- Plain bearing for a steel column that lifts and swings a furnace lid.
- The column is ground to 89.75 mm. It slides 323 mm at 17 mm/s and turns through 100 degrees by hand, a few times a day at most.
- The bush sits in an iron collar bored 100 mm. Two share each collar, one from either end, and the lower collar is only 67 mm high.
- Grease comes in by a 6 mm hole halfway between the two.
- Side load: 4 kN on a collar, which one bush may have to take alone.
- Warm, dusty shop; greased monthly.
- Quantity: 120 a year.

Slow movement, side load and monthly grease suit a plain tin bronze bush. CuSn12 comes as cast tube, which is turned inside and out with little waste.

The bore is 90 mm and the wall 5. The outside is 100.09 mm, a press fit of 0.09 in the collar. The bore closes a little as it goes in, and the column's 0.25 mm of play allows for that.

Each bush is 30 mm high. Two of them leave 7 mm in the low collar, just enough to keep the 6 mm grease hole open.

A groove 4 mm wide and 1 deep round the middle of the bore holds grease. With that and the end chamfers, 22 mm of length bears: 4000 / (90 x 22) = 2 MPa, which is light for bronze. The chamfers, 2 mm long, lead the bush into the collar and the column into the bush.

The model, in FreeCAD:

```python
"""Collar bush."""

import FreeCAD as App
import Part
from FreeCAD import Vector

COLUMN_D = 90
BUSH_D, BUSH_H, BUSH_GRIP, BUSH_GROOVE_W, BUSH_GROOVE_D = 100, 30, 0.09, 4, 92


def turned(profile):
    """Revolves (r, z) corners about z."""
    points = [Vector(x, 0, z) for x, z in profile]
    section = Part.Face(Part.makePolygon(points + points[:1]))
    return section.revolve(Vector(0, 0, 0), Vector(0, 0, 1), 360)


r, out = COLUMN_D / 2, (BUSH_D + BUSH_GRIP) / 2
low, high = (BUSH_H - BUSH_GROOVE_W) / 2, (BUSH_H + BUSH_GROOVE_W) / 2
grease_groove = [(r, high), (BUSH_GROOVE_D / 2, high), (BUSH_GROOVE_D / 2, low), (r, low)]

result = turned([(r + 1.5, 0), (out - 1, 0), (out, 2), (out, BUSH_H - 2), (out - 1, BUSH_H), (r + 1.5, BUSH_H), (r, BUSH_H - 2), *grease_groove, (r, 2)])
Part.show(result)
```
